Beyond the end of a 100 mm square beam, a belt pulley turns on a 25 mm shaft, and this part carries one of the shaft's bearings. Take the pulley's axis, level with the beam's middle, as datum. The beam ends 180 mm short of it, and its side is free from there back to 439 mm, with T-slots 25 mm above and below the middle for M8 nuts. The bearing has a 95 mm square flange with holes on a 70 mm square, and its balls lie 16 mm off its seat. Belt tension puts 1.35 kN on it, toward the beam. At the idling end, a tensioning bar sits 140 mm from the axis, with two M8 threads, 20 mm apart, facing the part; there the part must slide along the beam. Yearly need: 180.

A flat plate on the beam's side reaches the pulley directly. It is 440 x 110 mm: high enough for the 95 mm bearing flange, and lying on the last 200 mm of the beam. Eight 9 mm holes match the two slots. Their screws go into slot nuts, so the loosened plate slides along the beam for tensioning without slots of its own.

The bearing pulls 20.8 mm off the plate's middle, which bends it with 1,350 x 20.8 = 28 N m. In 9.53 mm S235, the section at the bearing's two nearer threads sees about 21 MPa. Over the free 180 mm the plate bows roughly 0.3 mm, so the bearing should be self-aligning.

A 40 mm opening clears the shaft, four M10 threads take the bearing, and two 9 mm holes the tensioning bar. The outline is laser-cut, the holes drilled and tapped, and the plate zinc-plated.

CAD program (build123d, mm):

```python
"""Bearing cheek."""

from build123d import *

EZ = Vector(0, 0, 1)
BOTH = (-1, 1)
STANDING = (Align.CENTER, Align.CENTER, Align.MIN)
CUT = Mode.SUBTRACT
PLATE = 9.53
CLEAR = {3: 3.4, 4: 4.5, 5: 5.5, 6: 6.6, 8: 9, 10: 11, 12: 13.5}
POST, BEAM = 90, 100
GRID = POST / 2
BEAM_SLOT = BEAM / 4
PULLEY_Y = 1540
CHEEK_FROM, CHEEK_TO, CHEEK_H = 1160, 1600, 110
CHEEK_BAR_YS = (1207, 1297)
CHEEK_HOLES = [(y + sy * GRID / 2 - PULLEY_Y, sz * BEAM_SLOT) for y in CHEEK_BAR_YS for sy in BOTH for sz in BOTH]
FLANGE_HOLES = [(sx * 35, sy * 35) for sx in BOTH for sy in BOTH]  # UCF205
TENSION_Y = 1400
TENSION_HOLE = 10


def boss(d, start, length, way=EZ, mode=Mode.ADD):
    with Locations(Plane(start, z_dir=way)):
        Cylinder(d / 2, length, align=STANDING, mode=mode)


def bore(d, start, length, way=EZ):
    boss(d, start, length, way, CUT)


def holes(d, points, z0, z1):
    with Locations(*[(x, y, z0) for x, y in points]):
        Cylinder(d / 2, z1 - z0, align=STANDING, mode=CUT)


def cheek_outline():
    with BuildSketch() as shape:
        with Locations(((CHEEK_FROM + CHEEK_TO) / 2 - PULLEY_Y, 0)):
            RectangleRounded(CHEEK_TO - CHEEK_FROM, CHEEK_H, 5)
        with Locations(*CHEEK_HOLES):
            Circle(CLEAR[8] / 2, mode=CUT)
    return shape.sketch


with BuildPart() as cheek:
    extrude(cheek_outline(), PLATE)
    bore(40, (0, 0, 0), PLATE)
    holes(10, FLANGE_HOLES, 0, PLATE)
    holes(CLEAR[8], [(TENSION_Y - PULLEY_Y, s * TENSION_HOLE) for s in BOTH], 0, PLATE)

result = cheek.part
```
